Fork for a drone's folding leg, under its body plate. Datum: where the leg's axis meets the plate's underside; x the way the leg leans (17°), z up.

- M4 screws, upward, at (13.7, -19.7), (-8.4, -0.9), (32.5, 2.3), (10.5, 21.2).
- 3 mm dowels, 2 mm proud, at (2.0, -11.1), (22.2, 12.5).
- Keep clear: a nut, 13.2 mm round, at (42.1, -2.6).
- Leg: 6 mm pivot along y at x 10.7, z -35. Tongue with bush flanges 10 mm thick, plus 0.3 end play. Its flat shoulder lies 9 mm below the pivot, square to the leg.
- A 10 mm sleeve slides through the +y side, pressing on the tongue.
- Latch: M10 x 1 barrel from -y at x 10.7, z -15.
- Landing: 119 N m, swinging the foot outward. Folds 107° inward.
- Outdoors. 120 a year.

The landing moment rules this part. The leg's shoulder bears on the fork's outer end, with a lever of about 10 mm about the pivot, so 119 N m becomes some 12 kN there and on the pivot. Half of it on a 6 mm bore in an 8.5 mm cheek is 118 MPa. That calls for 7075, milled from the block.

The fork is 27 mm wide with a 10.3 mm gap. Its ends are cut at 17° so that the shoulder lands flat. The inner corner has a 10 mm radius, which lets the shoulder swing round. The fork's inner side, 9 mm from the pivot, then stops the folded leg.

The -y cheek carries the latch thread over its whole 8.5 mm. The other is bored 10 mm for the sleeve. A 6 mm flange, 41 mm square, follows the screws and is notched round the nut. Dowel holes of 3.1 mm, 3 mm deep, locate it.

The model, in FreeCAD:

```python
"""Leg bracket B."""

import math
import FreeCAD as App
import Part
from FreeCAD import Vector

ARM_ANGLES = (30, 90, 150, 210, 270, 330)
CLEAR = {2.5: 2.9, 3: 3.4, 4: 4.5, 5: 5.5}
TIP_R = 362
HINGE_SCREWS = [(x, y) for x in (322, 351) for y in (-14.5, 14.5)]
KNUCKLE_R = 8.5
PIVOT_X, PIVOT_Y = TIP_R - KNUCKLE_R, -25
BUSH_FLANGE = 1
END_PLAY = 0.3
PIN_D = 6
NUT_NOTCH = 13.2
DOWELS = [(321, 0), (352, 0)]
DOWEL_HOLE = 3.1
BARREL_THREAD = 10
LEG_AT, LEG_HEADING, SPLAY = (288.5, 156.5), 79.5, 17
LEG_PIVOT_Z, LEG_LATCH_Z, SHOULDER = -35, -15, 9
LEG_PIVOT_X = -LEG_PIVOT_Z * math.tan(math.radians(SPLAY))
LEG_FLANGE = 6
FORK_W = 27
FORK_NOSE = 13
LEG_TONGUE = 8
THRUST_D = 10


def sin(angle):
    return math.sin(math.radians(angle))


def cos(angle):
    return math.cos(math.radians(angle))


def tan(angle):
    return math.tan(math.radians(angle))


def turned(point, angle):
    x, y = point
    return x * cos(angle) - y * sin(angle), x * sin(angle) + y * cos(angle)


def under_hinge(hand, points):
    """Points of the arm hinge above the plate, measured from the drone's centre with x along the arm, in the bracket's own x and y."""
    corners = [turned((x, hand * y), ARM_ANGLES[0]) for x, y in points]
    return [(x, hand * y) for x, y in (turned((a - LEG_AT[0], b - LEG_AT[1]), -LEG_HEADING) for a, b in corners)]


def leg_screws(hand):
    return under_hinge(hand, HINGE_SCREWS)


def countersunk(radius, rim, depth, origin, way):
    """A hole from origin along way, with a 90 degree countersink at its mouth."""
    hole = Part.makeCylinder(radius, depth, origin, way)
    return hole.fuse(Part.makeCone(rim, radius, rim - radius, origin, way))


FORK_Y = LEG_TONGUE / 2 + BUSH_FLANGE                          # the cheek with the latch lies on its bush; the end play is at the other
DOWEL_DEPTH = 3
hand = -1

screws = leg_screws(hand)
middle = [sum(v) / 4 for v in zip(*screws)]
inner, outer = LEG_PIVOT_X - SHOULDER, LEG_PIVOT_X + FORK_NOSE


def on_stop(x):                                            # the face that the leg's shoulder bears on
    return x, LEG_PIVOT_Z - SHOULDER / cos(SPLAY) + (x - LEG_PIVOT_X) * tan(SPLAY)


plate = Part.makeBox(41, 41, LEG_FLANGE, Vector(-20.5, -20.5, -LEG_FLANGE))
plate = plate.makeFillet(6, [e for e in plate.Edges if e.BoundBox.ZLength > LEG_FLANGE / 2])
plate.rotate(Vector(0, 0, 0), Vector(0, 0, 1), hand * (ARM_ANGLES[0] - LEG_HEADING))
plate.translate(Vector(middle[0], middle[1], 0))
for x, y in under_hinge(hand, [(PIVOT_X, PIVOT_Y)]):       # room for the hinge pin's nut
    plate = plate.cut(Part.makeCylinder(NUT_NOTCH / 2, LEG_FLANGE + 2, Vector(x, y, -LEG_FLANGE - 1)))

points = [(inner, -1), on_stop(inner), on_stop(outer), (outer, -1)]
profile = Part.makePolygon([Vector(x, -FORK_W / 2, z) for x, z in points + points[:1]])
fork = Part.Face(profile).extrude(Vector(0, FORK_W, 0))
for (x, z), radius in ((on_stop(inner), SHOULDER + 1), (on_stop(outer), 1.5)):
    corner = [e for e in fork.Edges if (e.CenterOfMass - Vector(x, 0, z)).Length < 0.01]
    fork = fork.makeFillet(radius, corner)

bracket = plate.fuse(fork).removeSplitter()
bracket = bracket.cut(Part.makeBox(40, 2 * FORK_Y + END_PLAY, 40,
                                   Vector(LEG_PIVOT_X - 20, END_PLAY / 2 - FORK_Y - END_PLAY / 2, -LEG_FLANGE - 40)))
for x, y in under_hinge(hand, DOWELS):
    bracket = bracket.cut(countersunk(DOWEL_HOLE / 2, DOWEL_HOLE / 2 + 0.3, DOWEL_DEPTH, Vector(x, y, 0), Vector(0, 0, -1)))
for x, y in screws:
    bracket = bracket.cut(Part.makeCylinder(CLEAR[4] / 2, LEG_FLANGE + 2, Vector(x, y, -LEG_FLANGE - 1)))

bracket = bracket.cut(Part.makeCylinder(PIN_D / 2, FORK_W + 2, Vector(LEG_PIVOT_X, -FORK_W / 2 - 1, LEG_PIVOT_Z), Vector(0, 1, 0)))
bracket = bracket.cut(countersunk(THRUST_D / 2, THRUST_D / 2 + 0.3, FORK_W / 2,
                                  Vector(LEG_PIVOT_X, FORK_W / 2, LEG_PIVOT_Z), Vector(0, -1, 0)))
bracket = bracket.cut(Part.makeCylinder(BARREL_THREAD / 2, FORK_W / 2,
                                        Vector(LEG_PIVOT_X, -FORK_W / 2, LEG_LATCH_Z), Vector(0, 1, 0)))

result = bracket.removeSplitter()
Part.show(result)
```
